This deck carries the electronics box and the front of the dust extractor, above the battery bay of a drilling robot. Take x from the robot's middle and y back from the front bulkhead's face.

- It lies on the top edges of two steel bulkheads, at y 0 and y 257. Their ears leave 562 mm between them.
- Two upright walls: M5 threads at x ±245, y 22 and 186.
- Electronics box, about 9 kg, on rubber mounts: M6 threads at x ±198, y 72 and 140. Its cables drop through x -165 to 175, y 64 to 140.
- Extractor, 11 kg, on a tray: M6 threads for the tray at x ±262, y 428; M6 screws from below into the extractor at x ±170, y 438. A 38 mm hose rises at x 0, y 360.
- Posts 16 mm across, at x ±262, y 463, also carry the tray.

Keep it light. 60 a year.

Two bulkheads 257 mm apart do most of the carrying, so one flat sheet will do: S235, 3.04 mm, laser-cut, welded to their top edges and coated with the frame.

- At 560 mm wide it drops between the ears with 1 mm a side. It ends at y 450, about 5 mm before the tray's posts.
- The part behind the rear bulkhead is a 190 mm overhang. It can stay plain because the posts just behind it share the extractor's weight.
- The box's cable opening is cut to the full 340 by 76 mm. A window 490 by 127 mm lets the hose up.
- Another window between box and rear bulkhead, and one at each side, only save mass. All the openings together take the sheet from 6.0 kg to about 2.9.
- Threads are clinch nuts, M5 for the walls and M6 for the mounts and tray. The extractor's screws pass 6.6 mm holes from below.

The model, in CadQuery:

```python
"""Mid deck. The front bulkhead's face, y 0 in the brief, stands at y = 340 here; the deck's top is at z = 380."""

import cadquery as cq

T3 = 3.04
CLEAR = {3: 3.4, 4: 4.5, 5: 5.5, 6: 6.6, 8: 9, 10: 11}
CLINCH_HOLE = {3: 4.2, 4: 5.4, 5: 6.4, 6: 8.7}  # threads in sheet are self-clinching nuts
MID_Z = 380
DECK_L = 545
BULKHEAD_Y = (340, 597)
MID_X, MID_END = 280, 790
FORMER_Y = (343, DECK_L)
SIDES = (1, -1)


def window(u, v, radius=6):
    """The cutter for a window with rounded corners, as thick as the deck."""
    return (
        cq.Workplane("XY", origin=((u[0] + u[1]) / 2, (v[0] + v[1]) / 2, MID_Z - T3))
        .rect(abs(u[1] - u[0]), abs(v[1] - v[0]))
        .extrude(T3)
        .edges("|Z")
        .fillet(radius)
    )


FORMER_SCREW_Y = (FORMER_Y[0] + 19, FORMER_Y[1] - 19)
FORMER_FEET = [(x, y) for y in FORMER_SCREW_Y for x in (-245, 245)]
ISOLATORS = [(x, y) for y in (412, 480) for x in (-198, 198)]
TRAY_SCREWS = [(x, 768) for x in (-262, 262)]
CASE_ON_DECK = [(x, 778) for x in (-170, 170)]
FLOOR_ENTRY = ((-165, 175), (404, 480))  # x and y, in the box's floor and in the mid deck

deck = (
    cq.Workplane("XY", origin=(0, BULKHEAD_Y[0], MID_Z - T3))
    .box(2 * MID_X, MID_END - BULKHEAD_Y[0], T3, centered=(True, False, False))
    .cut(window(*FLOOR_ENTRY))
    .cut(window((-245, 245), (615, 742), 20))
    .cut(window((-205, 205), (500, 585), 20))
)
for side in SIDES:
    deck = deck.cut(window((side * 218, side * 258), (388, 504), 15))

deck = (
    deck.faces(">Z")
    .workplane(origin=(0, 0, MID_Z))
    .pushPoints(FORMER_FEET)
    .hole(CLINCH_HOLE[5])
    .pushPoints(ISOLATORS + TRAY_SCREWS)
    .hole(CLINCH_HOLE[6])
    .pushPoints(CASE_ON_DECK)
    .hole(CLEAR[6])
)

result = deck
```
